Please design the top and sides of a bench instrument's cabinet; up to 370 W must escape as heat. Datum: chamber axis x = y = 0, bench z = 0, front −y.

- Envelope: 346 mm wide, z 20 to 254, back y 206.
- Front panel, with a moulding above: meets the sides at y −212 up to z 191, then slopes to y −141 at the top.
- Chamber: 318 mm diameter, through the top; its rubber skirt covers radius 160 to 167.
- Hinge ears: 3 × 18 mm at x ±103.5, y 188; M4 screws at x ±70 and ±88, y 161. Their brackets prop the top from below at x ±102 to 105, y 197 to 203.
- M4 fixings: both sides at (y, z) −150, 30 and −166, 208; rear at x ±162, z 60 and 215. M4 earth stud: rear at x −162, z 130.
- Right: switch, 22 × 28.5 mm, at −160, 85.
- Left: 12.7 mm coupling at 182, 206; 3 mm release tool at −166, 198.
- Rear: 17 mm hexagon at x 121.6, z 242.

The open lid, when pushed, presses on the top's rear edge between the hinge ears with up to 1,600 N. Yearly need: 1,000.

One sheet of 1.5 mm steel makes top and sides, so no seam runs between them. It is laser cut, bent with 1.5 mm inner radii and powder coated.

The chamber opening is 322 mm across, which leaves 2 mm all round under the rubber skirt. Its radius is greater than the distance to the top's front edge, so it runs out there and the front moulding closes the gap.

Heat leaves by slots of 19 × 5.5 mm in a low and a high band on each side, so that warm air rises through the cabinet. That is 76 slots a side, about 7,400 mm² open. The high band omits its rearmost column, where the coupling sits.

Flanges along the back stiffen the edge under the resting lid and take the rear fixings. The top one is split by 18 mm to let the hexagon through.

The flanges alone would not bear the pushed lid. Spread evenly over the 204 mm between the hinge brackets, 1,600 N gives 1,600 × 204 / 8 = 40,800 N mm; on the edge's section modulus of about 83 mm³ that is 490 MPa, and mild steel sheet yields below 280. But the lid's hinge bar is held down by its pins at both ends, so it bears there, 2 mm from the brackets, and they take the load. The top must not be loaded so without them.

The part in FreeCAD (millimetres):

```python
"""Cover."""

import math
import FreeCAD as App
import Part
from FreeCAD import Vector

T = 1.5  # sheet; every bend's inner radius is one thickness
HALF, REAR, BOTTOM, TOP = 173, 206, 20, 254
SIDE_FRONT, TOP_FRONT, SLANT = -212, -141, 40
KNEE = TOP - 2 * T - (TOP_FRONT - SIDE_FRONT) * math.tan(math.radians(SLANT))
OPENING_R = 161
VENT, VENT_PITCH, VENT_REAR = (19, 5.5), (31.75, 12.7), 177
VENT_BANDS = ((235, 1), (75, 0))  # top row, first of ten columns
SPARE_HOLES = ((129, 203), (-29, 203))
RELEASE_HOLE = (-166, 198)  # in the left side: a thin screwdriver pushed in here frees the lid when there is no power
GUIDE_STUD = (-166, 208)
BASE_STUD, LIP = (-150, 30), 14
REAR_SCREWS = [(x, z) for x in (-162, 162) for z in (60, 215)]
POWER_SWITCH = (-160, 85)
COVER_EARTH = (-162, 130)
PUMP_Z = 242
PUMP_ANGLE = 45
TEE_Y = 182
ELBOW_R = 172
GAUGE_Z = 206
ELBOW = Vector(ELBOW_R * math.cos(math.radians(PUMP_ANGLE)), ELBOW_R * math.sin(math.radians(PUMP_ANGLE)), PUMP_Z)
HINGE_Y = 188
BRACKET_X, BRACKET_T, BRACKET_W = 102, 3, 18
BRACKET_SCREWS = [(x, 161) for x in (-88, -70, 70, 88)]
X, Y, Z = Vector(1, 0, 0), Vector(0, 1, 0), Vector(0, 0, 1)


def flange(edge, out, up, width, length):
    """A bend and its leg. edge: the middle of the sheet's edge, on the inner face; out: away from the sheet; up: the side that it bends to."""
    along = out.cross(up)
    axis = edge + up * T
    a, b = edge - along * (width / 2), edge + along * (width / 2)
    section = Part.Face(Part.makePolygon([a, b, b - up * T, a - up * T, a]))
    bent = [section.revolve(axis, along, 90)]
    if length:
        bent.append(section.rotated(axis, along, 90).extrude(up * length))
    return bent


def vent_cutter():
    """A slot along Y, centred on the origin, that cuts through a sheet lying from x = 0 to x = T."""
    length, height = VENT
    r = height / 2
    s = length / 2 - r
    p1, p2 = Vector(-1, -s, -r), Vector(-1, s, -r)
    p3, p4 = Vector(-1, s, r), Vector(-1, -s, r)
    wire = Part.Wire([
        Part.LineSegment(p1, p2).toShape(),
        Part.Arc(p2, Vector(-1, length / 2, 0), p3).toShape(),
        Part.LineSegment(p3, p4).toShape(),
        Part.Arc(p4, Vector(-1, -length / 2, 0), p1).toShape(),
    ])
    return Part.Face(wire).extrude(X * (T + 2))


def flip(p):
    return Vector(-p.x, p.y, p.z)


edge, back, drop = HALF - 2 * T, REAR - 2 * T, TOP - 2 * T

# top, with the opening's two front corners rounded to 1 mm
centre = Vector(math.sqrt((OPENING_R + 1) ** 2 - (TOP_FRONT + 1) ** 2), TOP_FRONT + 1, 0)
radial = Vector(centre).normalize()
start = centre - Y
tip = centre - (radial + Y).normalize()
touch = radial * OPENING_R
outline = Part.makePolygon([
    start,
    Vector(edge, TOP_FRONT, 0),
    Vector(edge, back, 0),
    Vector(-edge, back, 0),
    Vector(-edge, TOP_FRONT, 0),
    flip(start),
])
profile = Part.Wire(outline.Edges + [
    Part.Arc(flip(start), flip(tip), flip(touch)).toShape(),
    Part.Arc(flip(touch), Vector(0, OPENING_R, 0), touch).toShape(),
    Part.Arc(touch, tip, start).toShape(),
])
top = Part.Face(profile).extrude(Z * T).translated(Z * (TOP - T))

cutters = [Part.makeCylinder(2.25, T + 2, Vector(x, y, TOP - T - 1)) for x, y in BRACKET_SCREWS]
slot_x, slot_y = BRACKET_T + 0.6, BRACKET_W + 0.6
for side in (-1, 1):
    corner = Vector(side * (BRACKET_X + BRACKET_T / 2) - slot_x / 2, HINGE_Y - slot_y / 2, TOP - T - 1)
    cutters.append(Part.makeBox(slot_x, slot_y, T + 2, corner))
top = top.cut(cutters)

parts = []
for x0, x1 in ((4 - edge, ELBOW.x - 9), (ELBOW.x + 9, edge - 4)):  # the hose tube passes between them
    parts += flange(Vector((x0 + x1) / 2, back, TOP - T), Y, -Z, x1 - x0, LIP - 2 * T)

vent = vent_cutter()
for side in (-1, 1):
    parts += flange(Vector(side * edge, (TOP_FRONT + back) / 2, TOP - T), X * side, -Z, back - TOP_FRONT, 0)

    x = -HALF if side < 0 else HALF - T
    points = [(SIDE_FRONT, BOTTOM), (back, BOTTOM), (back, drop), (TOP_FRONT, drop), (SIDE_FRONT, KNEE), (SIDE_FRONT, BOTTOM)]
    wall = Part.Face(Part.makePolygon([Vector(x, y, z) for y, z in points])).extrude(X * T)

    cutters = []
    for z, first in VENT_BANDS:
        for i in range(first, 10):
            for j in range(4):
                cutters.append(vent.translated(Vector(x, VENT_REAR - i * VENT_PITCH[0], z - j * VENT_PITCH[1])))
    holes = [(GUIDE_STUD, 2), (BASE_STUD, 2)]
    if side < 0:
        holes += [(point, 1.5) for point in SPARE_HOLES]
        holes += [((TEE_Y, GAUGE_Z), 6.5), (RELEASE_HOLE, 2)]
    else:
        y, z = POWER_SWITCH
        cutters.append(Part.makeBox(T + 2, 22, 28.5, Vector(x - 1, y - 22 / 2, z - 28.5 / 2)))
    for (y, z), r in holes:
        cutters.append(Part.makeCylinder(r, T + 2, Vector(x - 1, y, z), X))
    parts.append(wall.cut(cutters))

    parts += flange(Vector(side * (HALF - T), back, (BOTTOM + TOP - LIP) / 2), Y, X * -side, TOP - BOTTOM - LIP - 8, LIP + 1)

cover = top.multiFuse(parts)

cutters = [Part.makeCylinder(2.7, 2 * T + 1, Vector(x, REAR - 2 * T, z), Y) for x, z in REAR_SCREWS]
cutters.append(Part.makeCylinder(2, 2 * T + 1, Vector(COVER_EARTH[0], REAR - 2 * T, COVER_EARTH[1]), Y))
cover = cover.cut(cutters).removeSplitter()

result = cover
Part.show(result)
```
